- When an analyzer's loading tray runs out, this piece opens the flap door in front of it. The door has no motor.
- Datum: the tray's front face, and the deck below it as z 0.
- Tray front: z 10 to 22, with M3 threads at x ±8, z 16.
- Door: hinge axis 65.5 mm ahead at z 6.5; leaf 5 mm thick, centred on the axis, standing 37 mm above it. It folds outwards until flat, when its upper face lies at z 9.
- A spring shuts the door with up to 30 N mm.
- With the tray in, the door must shut freely.
- The door is painted and must not be scratched; users' hands come near.
- The doorway is 88 mm wide, z 3.5 to 44.5.
- 100 a year, opened many times a day.

The tray's square metal edge would scrape the door's paint, so a plastic ramp goes ahead of it. The forces are small: 30 N mm at about 12 mm above the hinge is 2.5 N. They peak when the door has folded to the ramp's own slope and passes from the tip to the ramp's foot, only 3.2 mm along the leaf from the hinge: 30 / 3.2 is about 9 N. Printed PA12 carries that easily and needs no tool for 100 pieces.

The nose is 18 mm long and 24 mm wide. Its tip is 4 mm high, at z 18 to 22, so it meets the door well above the hinge, where little force turns it. The tip's corners are rounded by 1.5 mm for the paint and for fingers. From there the underside slopes down at about 27° to z 10, the tray's own underside, and hands the folding door on to it without a step. With the tray in, 45 mm stay free to the shut door.

Two M3×10 screws sit in deep counterbores with 4 mm of plastic under the heads. These open into the ramp, and leave its middle 9 mm to slide on the door, but 23 mm at its foot. Left square, their mouths and the nose's side edges could mark the paint and catch fingers, so they are rounded by 0.4 mm; the 0.9 mm of plastic between them has room for no more. A bare edge at the ramp's foot would slide on the paint with the greatest force, about 11 N at 2.8 mm from the hinge, so it is rounded by 1.5 mm, like the tip.

The model, in CadQuery:

```python
"""Tray nose. A ramp that presses the door down ahead of the tray."""

import cadquery as cq

SCREW_H = 16
CARRIAGE = (10, 10 + 12)
NOSE_L = 18
NOSE_W = 24
NOSE_EDGE_R = 0.4
CLEARANCE = {2: 2.4, 2.5: 2.9, 3: 3.4, 4: 4.5, 5: 5.5, 6: 6.6}
COUNTERBORE = {2: 4.4, 3: 6.2, 4: 8, 5: 10}

NOSE_SCREW = 3
NOSE_SCREW_GRIP = 4
NOSE_SCREW_SPACING = 16

low, top = CARRIAGE
nose = (
    cq.Workplane("YZ", origin=(-NOSE_W / 2, 0, 0))
    .polyline([(-NOSE_L, top), (-NOSE_L, top - 4), (-2, low), (0, low), (0, top)])
    .close()
    .extrude(NOSE_W)
    .edges("|X")
    .filter(lambda e: e.Center().y < -1)
    .fillet(1.5)  # the tip's corners and the ramp's foot
)

# side edges, but for those on the tray
nose = (
    nose.edges()
    .filter(lambda e: abs(e.Center().x) > NOSE_W / 2 - 0.1 and e.Center().y < -0.1)
    .fillet(NOSE_EDGE_R)
)

nose = (
    nose.copyWorkplane(cq.Workplane("XZ", origin=(0, -NOSE_L, SCREW_H)))
    .pushPoints([(NOSE_SCREW_SPACING / 2, 0), (-NOSE_SCREW_SPACING / 2, 0)])
    .cboreHole(CLEARANCE[NOSE_SCREW], COUNTERBORE[NOSE_SCREW], NOSE_L - NOSE_SCREW_GRIP)
)

# the counterbores' mouths, but not their floors
nose = (
    nose.edges("not %LINE")
    .filter(
        lambda e: abs(e.Center().x) < NOSE_W / 2 - 2 * NOSE_EDGE_R
        and e.Center().y < -NOSE_SCREW_GRIP - 0.1
    )
    .fillet(NOSE_EDGE_R)
)

result = nose
```
